- Function: hinge between two short links and the arm of a model crane's outer boom.
- Datum: the links' mid-plane.
- Arm: 15.2 mm wide, bore 5.00 mm, centred.
- Links: one each side, 2 mm thick, inner faces 15.6 mm apart, bore 5.00 mm.
- Load: up to 500 N across the pin, with slow swinging.
- Access: the folded boom covers one end, so the pin must go in from the other. On the covered side a fastener can still be slipped in from the edge.
- Room: a second pair of links sweeps past with inner faces 13 mm from the mid-plane on each side.
- Removable for service; indoors.
- Yearly need: 100.

Only one end is open, so a solid head goes on that side and a clip on the other. An E-clip slides on from the edge and needs no tool in line with the pin.

The shank is 4.96 mm, a running fit in the 5 mm bores. Under 500 N the pin bends between the links with about 1250 N mm, or 104 MPa. Stainless 303 takes that, turns well and needs no coating.

The passing links set the ends. The head is 7 mm across and 1.2 mm thick, so it stops 11 mm from the mid-plane, 2 mm clear. The clip's groove starts 10 mm out, which leaves 0.2 mm of end play over the links. The pin ends at 11.75 mm, still 1.25 mm clear.

The groove is 4 mm in diameter and lies outside both links, so the weakened section carries none of the cross load.

The part in build123d (millimetres):

```python
"""Coupler pin."""

import math
from collections import namedtuple
from build123d import *

RUN = 0.04  # play of a running fit, off the shaft
LEAD = 0.3
PIN_D = 4
LINK_PIN_D = 5
COUPLER_GAP = 15.6
COUPLER_T = 2
Clip = namedtuple("Clip", "groove d t")
CLIPS = {3: Clip(2.3, 6, 0.6), PIN_D: Clip(3.2, 7, 0.6), LINK_PIN_D: Clip(4, 9, 0.7)}  # DIN 6799, by the pin's diameter
CLIP_PLAY, COUPLER_SPAN = 0.2, COUPLER_GAP + 2 * COUPLER_T


def outline(points):
    """A polygon; a third number rounds that corner."""
    corners = [Vector(p[0], p[1]) for p in points]
    edges, ends = [], []
    for k, p in enumerate(points):
        here = corners[k]
        back, on = (corners[k - 1] - here).normalized(), (corners[(k + 1) % len(points)] - here).normalized()
        radius, half = p[2] if len(p) > 2 else 0, math.radians(back.get_angle(on)) / 2
        ends.append((here + back * radius / math.tan(half), here + on * radius / math.tan(half)))
        if radius:
            edges.append(Edge.make_three_point_arc(ends[-1][0], here + (back + on).normalized() * (radius / math.sin(half) - radius), ends[-1][1]))
    return face_of(edges + [Edge.make_line(ends[k - 1][1], ends[k][0]) for k in range(len(ends)) if (ends[k - 1][1] - ends[k][0]).length > 1e-6])


def face_of(edges):
    face = Face(Wire.combine(edges)[0])
    return face if face.normal_at().Z > 0 else -face


def turned(*points):
    """The half section of a turned piece from (diameter, z); a third number chamfers that corner."""
    corners, half = [Vector(p[0] / 2, p[1]) for p in points], []
    for k, p in enumerate(points):
        sides = (corners[k - 1], corners[(k + 1) % len(points)])
        half += [corners[k] + (side - corners[k]).normalized() * p[2] for side in sides] if len(p) > 2 else [corners[k]]
    return Plane.XZ * outline([(p.X, p.Y) for p in half])


size = LINK_PIN_D
span = COUPLER_SPAN

d, head, clip, half = size - RUN, size + 2, CLIPS[size], span / 2
groove = half + CLIP_PLAY
end = groove + clip.t + 0.05
with BuildPart() as pin:
    revolve(turned((0, -half - 1.2), (head, -half - 1.2, LEAD), (head, -half), (d, -half), (d, groove), (clip.groove, groove), (clip.groove, end), (d, end), (d, end + 1, 0.2), (0, end + 1)))

result = pin.part
```
